Twelve a year: the neck of an eleven-string guitar, pulled by 715 N of strings that cross a 6 mm nut 6.2 mm above the plane of the top. From the body's edge, a 5 mm fingerboard runs 318 mm to the nut, narrowing from 65.5 to 56 mm; at that edge the body is 80 mm deep, with 2.5 mm top, back and sides, top and back stopping 1.5 mm short of the edge for their bindings, the back sloping 2.5°, and each side is locked from 8 mm off centre by a wedge growing from 4.3 to 6.1 mm over 75 mm. Past the nut the strings bend back at least 10° to twelve 6.35 mm rollers, six a side at 30 mm pitch, the first 61 mm on, 11.5 mm below the head's face and reaching 31.5 mm inward from screwed-on plates; a 253 mm cover closes the face, with three 16 mm hinges on the treble edge, a hook on the bass edge and a 10 mm tape to hold it open.

The strings try to fold the neck forward, so I keep wood continuous from rollers to body: one piece of mahogany, routed from face, back and sides. The shaft is 16 mm deep at the nut and 22 mm near the heel. Under the nut, 715 N acts 13.5 mm above the centroid, which gives about 7 MPa.

The heel runs 45 mm into the body as a block. Its two tapered slots take sides and wedges and leave a 16 mm web between them.

In the head, two slots 21.5 mm wide give the strings room to wind. They stop 3.5 mm short of the back, which ties the 7 mm cheeks together. The rollers cross cheek and slot and end in the middle rib, so both ends are carried. The rib lies 5 mm low, to make room for the folded tape. A ramp leads the strings down from the nut. Slot corners have 3.5 mm radii for the cutter.

The model, in CadQuery:

```python
"""Neck, face up: x across, y from the body's tail toward the head (the body's edge is at 454), z up from the plane of the top.

The head is drawn flat first: y from the nut's far side along the head's face, z up from that face.
"""

from math import atan, cos, exp, radians, sin, sqrt, tan
import cadquery as cq

BASS, TREBLE = -1, 1
BODY_L, DEPTH, TAPER = 454, 100, 2.5  # deepest at the tail: the back rises toward the neck by this angle
ARCH_R = 3000  # across the back, which is sprung over curved bars
WALL = 2.5  # soundboard, back and sides
BINDING_T = 1.5
BLOCK_Y, WEB_X = 409, 8  # the heel runs on into the body; its slots leave a web
WEDGE = (4.2, 6.2)
FIT = 0.1  # glue line
SCALE = 636
NUT_Y = BODY_L + SCALE / 2
NUT_W, JOINT_W = 56, 65.5
NUT_L = 6
NECK_DEPTH, HEEL_H, HEEL_DEPTH, HEEL_REACH = (16, 22), 80, 92, 28
BOARD_T = 5
HEAD_ANGLE = 10
HEAD_L = 253
HEAD_T = 22
SHOULDER, CORNER = (34.5, 43), (38, 244)
CHEEK, SLOT_W, SLOT_DEPTH, SLOT_Y, SLOT_R, RIB_DROP = 7, 21.5, 18.5, (46, 234), 3.5, 5
RAMP_W, RAMP_Y, RAMP_DEPTH = 53, 0.4, 11
HINGE_Y = (82, 142, 202)
HINGE_L = 16
LEAF_T = 1.2
HINGE_SCREW_PITCH = 10
HOOK_Y = 238
HOOK_DROP = 12
STAY_X, STAY_Y, STAY_SLOT = (-4, -20), 225, (1.6, 3.5)  # a tape from the head's rib to the cover holds it open
STAY_W = 10
TUNER_Y, TUNER_PITCH, TUNER_DROP = 61, 30, 11.5
PLATE_SCREW_X = -12
ROLLER_L = 31.5
ROLLER_BORE = 6.8

HEAD_TAPER = atan((CORNER[0] - SHOULDER[0]) / (CORNER[1] - SHOULDER[1]))


def half_width(y):
    return (JOINT_W + (NUT_W - JOINT_W) * (y - BODY_L) / (NUT_Y - BODY_L)) / 2


def head_side(side, y, drop):
    """A frame on the side of the head, so far below its face: x along the side, z outward."""
    x = SHOULDER[0] + (y - SHOULDER[1]) * tan(HEAD_TAPER)
    return cq.Plane(
        origin=(side * x, y, -drop),
        xDir=(side * sin(HEAD_TAPER), cos(HEAD_TAPER), 0),
        normal=(side * cos(HEAD_TAPER), -sin(HEAD_TAPER), 0),
    )


def behind(inset):
    """All that lies behind the arch so far inside the back's outer face."""
    x = BODY_L / 2
    rise = ARCH_R - sqrt((ARCH_R - inset) ** 2 - x * x)
    return (
        cq.Workplane("XZ")
        .moveTo(-x, rise)
        .sagittaArc((x, rise), inset - rise)
        .lineTo(x, -DEPTH)
        .lineTo(-x, -DEPTH)
        .close()
        .extrude(2 * BODY_L, both=True)
        .rotate((0, 0, 0), (1, 0, 0), TAPER)
        .translate((0, 0, -DEPTH))
    )


def neck_form():
    """The carved back: ovals that draw out into the pointed heel, and flare behind the head."""
    turns = [radians(a) for a in range(0, 360, 15)]
    sections = []
    for y in range(BLOCK_Y - 5, int(NUT_Y) + 50, 10):
        along, flare = max(y - BODY_L, 0), max(y - NUT_Y, 0) ** 2
        shaft = NECK_DEPTH[1] + (NECK_DEPTH[0] - NECK_DEPTH[1]) * along / (NUT_Y - BODY_L)
        heel = (HEEL_DEPTH - NECK_DEPTH[1]) * exp(-((along / HEEL_REACH) ** 2))
        wide, deep = half_width(y) + 0.5 + flare / 50, shaft + flare / 60
        oval = [cq.Vector(wide * sin(t), y, deep * cos(t) - heel * min(cos(t), 0) ** 2) for t in turns]
        edge = cq.Edge.makeSpline(oval, periodic=True, parameters=list(range(len(oval) + 1)))
        sections.append(cq.Wire.assembleEdges([edge]))
    return cq.Workplane(obj=cq.Solid.makeLoft(sections))


def head_outline():
    return (
        cq.Workplane("XY")
        .moveTo(0, HEAD_L)
        .sagittaArc(CORNER, 2.2)
        .lineTo(*SHOULDER)
        .sagittaArc((NUT_W / 2, 0), -1.2)
        .lineTo(NUT_W / 2, -NUT_L - 2)
        .lineTo(-NUT_W / 2, -NUT_L - 2)
        .lineTo(-NUT_W / 2, 0)
        .sagittaArc((-SHOULDER[0], SHOULDER[1]), -1.2)
        .lineTo(-CORNER[0], CORNER[1])
        .sagittaArc((0, HEAD_L), 2.2)
        .close()
    )


def head_slots():
    x = [SHOULDER[0] + (y - SHOULDER[1]) * tan(HEAD_TAPER) - CHEEK for y in SLOT_Y]
    slots = (
        cq.Workplane("XY")
        .polyline([(x[0] - SLOT_W, SLOT_Y[0]), (x[0], SLOT_Y[0]), (x[1], SLOT_Y[1]), (x[1] - SLOT_W, SLOT_Y[1])])
        .close()
        .extrude(-SLOT_DEPTH)
        .edges("|Z")
        .fillet(SLOT_R)
        .mirror("YZ", union=True)
    )
    well = (
        cq.Workplane("XY")
        .polyline([(-x[0], SLOT_Y[0]), (x[0], SLOT_Y[0]), (x[1], SLOT_Y[1]), (-x[1], SLOT_Y[1])])
        .close()
        .extrude(-RIB_DROP)
        .edges("|Z")
        .fillet(SLOT_R)
    )
    return slots, well


def drill(plane, points, d, depth):
    return cq.Workplane(plane).pushPoints(points).circle(d / 2).extrude(-depth)


def head_blank():
    slots, well = head_slots()
    ramp = (
        cq.Workplane("YZ")
        .polyline([
            (RAMP_Y, 0),
            (SLOT_Y[0], -RAMP_DEPTH),
            (SLOT_Y[0] + 2 * SLOT_R, -RAMP_DEPTH),
            (SLOT_Y[0] + 2 * SLOT_R, 0),
        ])
        .close()
        .extrude(RAMP_W / 2, both=True)
    )
    stay = (
        cq.Workplane("XY")
        .center(STAY_X[0], STAY_Y)
        .slot2D(STAY_W + STAY_SLOT[0], STAY_SLOT[0], 90)
        .extrude(-RIB_DROP - STAY_SLOT[1])
    )
    head = head_outline().extrude(-HEAD_T).cut(slots).cut(well).cut(ramp).cut(stay)

    for y in HINGE_Y:
        hinge = head_side(TREBLE, y, 0)
        screws = [hinge.toWorldCoords((s * HINGE_SCREW_PITCH / 2, 0, -CHEEK / 2)) for s in (-1, 1)]
        head = head.cut(cq.Workplane(hinge).box(HINGE_L + 4 * FIT, 2 * LEAF_T, 3 * CHEEK))
        head = head.cut(drill(cq.Plane.XY(), [(p.x, p.y) for p in screws], 1.1, 8.5))

    for side in (BASS, TREBLE):
        plate = head_side(side, TUNER_Y, TUNER_DROP)
        head = head.cut(drill(plate, [(k * TUNER_PITCH, 0) for k in range(6)], ROLLER_BORE, ROLLER_L + 0.5))
        head = head.cut(drill(plate, [(PLATE_SCREW_X + k * TUNER_PITCH, 0) for k in range(7)], 1.4, CHEEK + 1))

    return head.cut(drill(head_side(BASS, HOOK_Y, HOOK_DROP), [(0, 0)], 1.6, 9))


def make_neck():
    waste = (
        cq.Workplane("XY", origin=(0, BLOCK_Y - 1, -2 * DEPTH))
        .box(3 * JOINT_W, NUT_Y + 41 - BLOCK_Y, 2 * DEPTH, centered=(True, False, False))
        .cut(neck_form())
    )
    shaft = (
        cq.Workplane("XY")
        .polyline([
            (-NUT_W / 2, NUT_Y),
            (NUT_W / 2, NUT_Y),
            (half_width(BLOCK_Y), BLOCK_Y),
            (-half_width(BLOCK_Y), BLOCK_Y),
        ])
        .close()
        .extrude(-DEPTH)
    )
    head_end = cq.Workplane("XY", origin=(0, NUT_Y - 4 * NUT_L, 0)).box(
        2 * JOINT_W, 4 * NUT_L, 4 * HEAD_T, centered=(True, False, True)
    )
    nut_seat = cq.Workplane("XY", origin=(0, NUT_Y, 0)).box(
        JOINT_W, 2 * NUT_L, 2 * BOARD_T, centered=(True, True, False)
    )
    inside = cq.Workplane("XY").box(
        2 * JOINT_W, BODY_L - BINDING_T, 4 * DEPTH, centered=(True, False, True)
    )
    ledge = cq.Workplane("XY", origin=(0, BODY_L - BINDING_T - SCALE / 4, 0)).box(
        2 * JOINT_W, SCALE / 4, 2 * WALL, centered=(True, False, True)
    )

    neck = (
        head_blank()
        .rotate((0, 0, 0), (1, 0, 0), -HEAD_ANGLE)
        .translate((0, NUT_Y + NUT_L, BOARD_T))
        .cut(head_end)
        .cut(nut_seat)  # the nut's seat
        .union(shaft)
        .cut(waste)
        .cut(behind(0))  # the heel's cap is flush with the back
        .cut(behind(WALL).intersect(inside))
        .cut(ledge)  # ledge for the soundboard
    )
    for side in (BASS, TREBLE):
        wedge = (
            cq.Workplane("YZ", origin=(side * WEB_X, BODY_L - WALL, 0))
            .polyline([(WALL, 0), (WALL, -HEEL_H - 1), (-WEDGE[1], -HEEL_H - 1), (-WEDGE[0], 0)])
            .close()
            .extrude(side * JOINT_W)
        )
        neck = neck.cut(wedge)
    return neck


result = make_neck()
```
